Hub wanted for the front idler of a rubber track, 600 a year at two per machine.

It turns on two sealed ball bearings, 20 x 47 x 14 mm, one flush with each end, on a fixed axle. The fork round it is 56 mm wide inside, and spacers with their play take 6 mm at each end. It carries one steel disc, 12 mm thick with a 58.2 mm hole, whose mid-plane must lie at the hub's middle, because the disc runs between the track's guide horns. The disc stays on for good and must sit square.

In reverse at full pull both runs of the track haul on the disc, 4 kN in all, straight across the axle. Mud, water and salt are normal.

The fork leaves 56 - 2 x 6 = 44 mm for the hub's length. Two 14 mm bearings then leave 16 mm in the middle, where the bore narrows to 40 mm and gives each outer ring a 3.5 mm shoulder. The seats are 46.98 mm, a light press fit. Each bearing carries 2 kN.

I turn it from thick-walled S235 tube, which saves boring out a solid bar and welds well to the disc. The body is 58 mm across, so the disc slides on with 0.2 mm to spare.

To set the disc square I leave a collar, 64 mm across and 6 mm wide. Its face is 6 mm to one side of the middle, so a 12 mm disc pushed against it is centred without a jig. The hub is turned one end at a time, and small chamfers lead the bearings in. The disc's weld lies right beside the seats and would pull them out of round, so I leave them 0.5 mm small and bore them to 46.98 mm after welding. Zinc plating comes last, with the seats plugged: 0.008 mm of zinc all round would take 0.016 mm off their diameter and nearly double the 0.02 mm press.

The model, in OpenSCAD:

```openscad
// Idler hub.

$fn = 96;

BEARING_W = 14;
BEARING_SEAT = 46.98;
LEAD = 0.5;  // lead-in chamfer
SPROCKET_T = 12;
HUB_D = 58;
HUB_COLLAR_D = 64;
HUB_BORE = 40;
IDLER_HUB_L = 44;
IDLER_COLLAR_W = 6;

// A half section that is symmetric about z = 0, from its upper part.
function mirrored(half) = concat(
    half,
    [for (i = [len(half) - 1 : -1 : 0]) [half[i][0], -half[i][1]]]
);

// From the outer face of a hub's end down into its bore.
function bearing_seat(length, bore) =
    let (end = length / 2, seat = BEARING_SEAT / 2)
    [
        [seat + LEAD, end],
        [seat, end - LEAD],
        [seat, end - BEARING_W],
        [bore / 2, end - BEARING_W]
    ];

// A round piece about z, from its half section in (radius, z).
module turned(profile) {
    rotate_extrude()
        polygon(profile);
}

end = IDLER_HUB_L / 2;
step = -SPROCKET_T / 2;
outer = HUB_D / 2;
collar = HUB_COLLAR_D / 2;

turned(concat(
    [
        [outer, step - IDLER_COLLAR_W],
        [collar, step - IDLER_COLLAR_W],
        [collar, step],
        [outer, step]
    ],
    mirrored(concat(
        [[outer, end - LEAD], [outer - LEAD, end]],
        bearing_seat(IDLER_HUB_L, HUB_BORE)
    ))
));
```
